A vacuum oven's chamber, at up to 260 °C, stands in its cabinet on two legs, one on each side. They carry about 600 N together. The chamber is pushed in from behind on them and must not tip on the way. Little heat may reach the cabinet's floor, which people can touch from outside.

For the right leg, x counts from the chamber's middle, y from the cabinet's front face, z from the floor's upper side:

- Two upright ribs on the chamber: outer faces at x 237.5, y 92 to 124 and 224 to 256, lower ends at z 120.
- Heaters, fitted from below after the legs: they reach x 232.5.
- Side insulation: from x 241.3, above z 25.
- Way in through the cabinet's rear: x 232.5 to 274.5.
- M6 screws come up through the floor at x 258, y 61 and 287.

The same part serves left and right: 3,000 a year.

The leg is a frame of 3 mm stainless steel 304, laser cut with one bend. This steel conducts heat poorly.

- **Two posts, 32 mm wide.** They stand in line with the ribs, and the leg laps these by 46 mm for welding. Between the posts is a window 100 wide and 110 high. With 200 °C across that height, the posts pass 16 x 0.000192 x 200 / 0.11 = 5.6 W. An unbroken plate 164 mm wide would pass 14 W.
- **Foot, 250 mm long.** It serves as the skid. It reaches 43 mm beyond each post, which keeps the chamber from tipping.
- **Foot turned outward.** The heaters can then pass up between the legs. The foot lies below the insulation, and the upright fits in the 3.8 mm between rib and insulation.
- **Two 8 mm holes.** They locate weld nuts, so the screws go in from below.

Turned round, it fits either side.

CAD program (CadQuery, mm):

```python
"""Chamber leg. Its long foot is a skid, and keeps the chamber from tilting; it points outward, so that the heaters pass.

Drawn as the right leg. y = 0 is the leg's middle, 174 mm behind the cabinet's front face; z = 0 is 256 mm above the floor's upper side.
"""

import cadquery as cq

HEIGHT = 516
TOP = HEIGHT / 2
BASE_T = 2
FLOOR = BASE_T - TOP
WELD_NUT_HOLE = {6: 8, 8: 10.5}  # take the collars of DIN 929 nuts
CHAMBER_W = 419
WALL = 3
WALL_BEND = 4
WALL_X = CHAMBER_W / 2 + WALL
RIB_W = 32
RIB_H = 25
RIB_PITCH = 132
LEG_X, LEG_TOP, LEG_FOOT, LEG_L, LEG_BAR = WALL_X + RIB_H, -90, 33, 250, 28
LEG_BOLT_X, LEG_BOLT_PITCH = 258, 226

x, half, high = LEG_X + WALL, (RIB_PITCH + RIB_W) / 2, LEG_TOP - FLOOR

foot = (
    cq.Workplane("XZ")
    .polyline([
        (LEG_X, FLOOR + LEG_BAR),
        (LEG_X, FLOOR),
        (LEG_X + LEG_FOOT, FLOOR),
        (LEG_X + LEG_FOOT, FLOOR + WALL),
        (x, FLOOR + WALL),
        (x, FLOOR + LEG_BAR),
    ])
    .close()
    .extrude(LEG_L / 2, both=True)
    .edges(cq.selectors.NearestToPointSelector((x, 0, FLOOR + WALL)))
    .fillet(WALL_BEND)
    .edges("|Y and <X and <Z")
    .fillet(WALL_BEND + WALL)
)

upright = cq.Workplane("XY", origin=(LEG_X, 0, FLOOR + LEG_BAR)).box(
    WALL, 2 * half, high - LEG_BAR, centered=(False, True, False)
)

window = (
    cq.Workplane("YZ", origin=(x, 0, FLOOR + high / 2))
    .rect(RIB_PITCH - RIB_W, high - 2 * LEG_BAR)
    .extrude(-WALL)
    .edges("|X")
    .fillet(10)
)

bolt_holes = (
    cq.Workplane("XY", origin=(0, 0, FLOOR))
    .pushPoints([(LEG_BOLT_X, v * LEG_BOLT_PITCH / 2) for v in (-1, 1)])
    .circle(WELD_NUT_HOLE[6] / 2)
    .extrude(5, both=True)
)

result = (
    foot.union(upright)
    .cut(window)  # leaves little metal to carry heat down
    .cut(bolt_holes)
)
```
